A finished disc, 120 mm across and 16 g, leaves a tilting ramp and has to slide out of the machine's front into a bin. Only its outer 3 mm may be touched. Measure forward from the ramp's axis and up from the top of the tub's 2.5 mm floor.

The ramp's bed ends 43 mm forward and 31.6 mm up, falling forward at 22°. The exit in the front panel, 84 mm forward, is 130 mm wide with its upper edge 27 mm up. Floor and front wall are cut away there, 130.6 mm wide, from 79.8 mm forward; this part has to close the gap in the floor. The floor has two 3.4 mm screw holes, 68 mm forward and 25 mm either side of centre. The bin's rim begins 110 mm forward, level with the floor. Indoor use. 3,000 a year.

The disc moves by its own weight, so friction decides the material. Acetal is slippery, and the bed keeps the ramp's 22°, on which a disc slides up to a friction of tan 22° = 0.40. The bed starts 47.5 mm forward and about 1 mm under the ramp's line, so the disc's leading edge meets no step.

Across, the bed is flat for 74 mm, then flanks rise 4.5 mm out to 124 mm. A 120 mm disc hangs on them by its rim, 4.1 mm clear of the flat. Fences that end 8 mm over the bed keep it straight. The lip lies 14.7 mm up, which leaves 12 mm under the exit's edge.

It is moulded as a 2 mm shell, open below and behind. Two bosses take screws through the floor, and the front wall runs 2.5 mm lower than the rest to fill the floor's gap.

CAD program (build123d, mm):

```python
"""Chute, as it lies in the machine: y = 0 is the ramp's axis and forward is -y; the top of the tub's floor is at z = 50.5 (FLOOR_Z)."""

from math import cos, radians, sin, tan
from build123d import *

SIDES = (1, -1)
CUT = Mode.SUBTRACT
FAR = 300
WALL = 2.5
INNER_WALL = 2
FINE_DRAFT = 0.6
BOSS_D = 5.8
PILOT_D = 2.3
TUB_Z = 48
FLOOR_Z = TUB_Z + WALL
BED_HALF, TROUGH_HALF, FLANK_H, FENCE_H = 37, 62, 4.5, 8
LIP_Y, LIP_Z, ACCEPT = -82, 65.2, 22
TROUGH_GAP = 47.5  # the chute's rear end lies this far forward of the ramp's axis
CHUTE_SCREWS = [(s * 25, -68) for s in SIDES]


def slope(angle):
    return tan(radians(angle))


def outline(points, radius=0):
    """A closed outline through points; a third number rounds that corner."""
    with BuildSketch() as sketch:
        with BuildLine():
            Polyline(*[p[:2] for p in points], close=True)
        make_face()
        for p in points:
            if r := p[2] if len(p) > 2 else radius:
                fillet(sketch.vertices().sort_by_distance((*p[:2], 0))[0], r)
    return sketch.face()


def rectangle(x0, x1, y0, y1, radius=0):
    return outline([(x0, y0), (x1, y0), (x1, y1), (x0, y1)], radius)


def both_sides(points):
    """The points of a right half, and their mirror images back again."""
    return [*points, *((-p[0], *p[1:]) for p in reversed(points))]


def circle(d, at=(0, 0)):
    return Pos(*at) * Face(Wire.make_circle(d / 2))


def rise(face, z0, z1, taper=0, mode=Mode.ADD, plane=Plane.XY):
    """Extrudes a face from z0 to z1 of a plane; with taper, its draft, it narrows on the way."""
    way = 1 if z1 > z0 else -1
    with BuildPart() as feature:
        extrude(face, abs(z1 - z0), dir=(0, 0, way))
        if taper:
            draft(feature.faces().filter_by(lambda f: abs(f.normal_at().Z) < 0.5), Plane(origin=(0, 0, 0), z_dir=(0, 0, way)), taper)
    return put(plane.offset(z0) * feature.part, mode)


def put(shape, mode):
    """Adds a shape to the piece that is being built, or cuts it away; PRIVATE only hands it back."""
    return shape if mode == Mode.PRIVATE else add(shape, mode=mode)


def boss(at, root, tip, d=BOSS_D, mode=Mode.ADD, plane=Plane.XY):
    """A drafted round boss, d across at its tip."""
    return rise(circle(d + 2 * abs(tip - root) * slope(FINE_DRAFT), at), root, tip, FINE_DRAFT, mode, plane)


def bore(at, mouth, floor, d, plane=Plane.XY, lead=0.3, drafted=False):
    """A round hole with a lead-in; a long one is drafted."""
    way = 1 if floor > mouth else -1
    rise(circle(d, at), mouth, floor, FINE_DRAFT if drafted or abs(floor - mouth) > 5.5 * d else 0, CUT, plane)
    if lead:
        rise(circle(d + 2 * lead, at), mouth, mouth + way * (lead + 0.1), 45, CUT, plane)


def trough(drop=0, fences=True):
    """The section of the room above a trough whose bed lies at -drop."""
    half = TROUGH_HALF if fences else TROUGH_HALF + 10
    flank = FLANK_H * (half - BED_HALF) / (TROUGH_HALF - BED_HALF)
    with BuildSketch() as sketch:
        add(outline(both_sides([(BED_HALF, -drop), (half, flank - drop), (half + 1, 50)])))
        if fences:
            add(rectangle(-100, 100, FENCE_H, 50))
    return sketch.face()


def trough_plane(y, z, angle):
    """Across a trough whose bed passes through (y, z) and climbs rearward at that angle."""
    return Plane((0, y, z), (1, 0, 0), (0, -cos(radians(angle)), -sin(radians(angle))))


def chute_block(inset=0, mode=Mode.ADD):
    half, back = TROUGH_HALF + 2.4 - inset, -TROUGH_GAP + 3 * inset
    return rise(rectangle(-half, half, LIP_Y - 0.3 + inset, back), TUB_Z - inset, LIP_Z + 30, FINE_DRAFT, mode)


def chute_form(inset=0):
    with BuildPart() as form:
        chute_block(inset)
        rise(trough(inset, not inset), -100, 100, mode=CUT, plane=trough_plane(LIP_Y, LIP_Z, ACCEPT))
    return form.part


with BuildPart() as chute:
    add(chute_form())
    add(chute_form(INNER_WALL), mode=CUT)
    rise(rectangle(-FAR, FAR, LIP_Y + 1.8, 0), 0, FLOOR_Z, mode=CUT)
    for x, y in CHUTE_SCREWS:
        bed = LIP_Z + (y - LIP_Y) * slope(ACCEPT)
        boss((x, y), bed + 2, FLOOR_Z)
        bore((x, y), FLOOR_Z, bed - 2.8, PILOT_D + 0.1)
    add(chute_form(), mode=Mode.INTERSECT)

result = chute.part
```
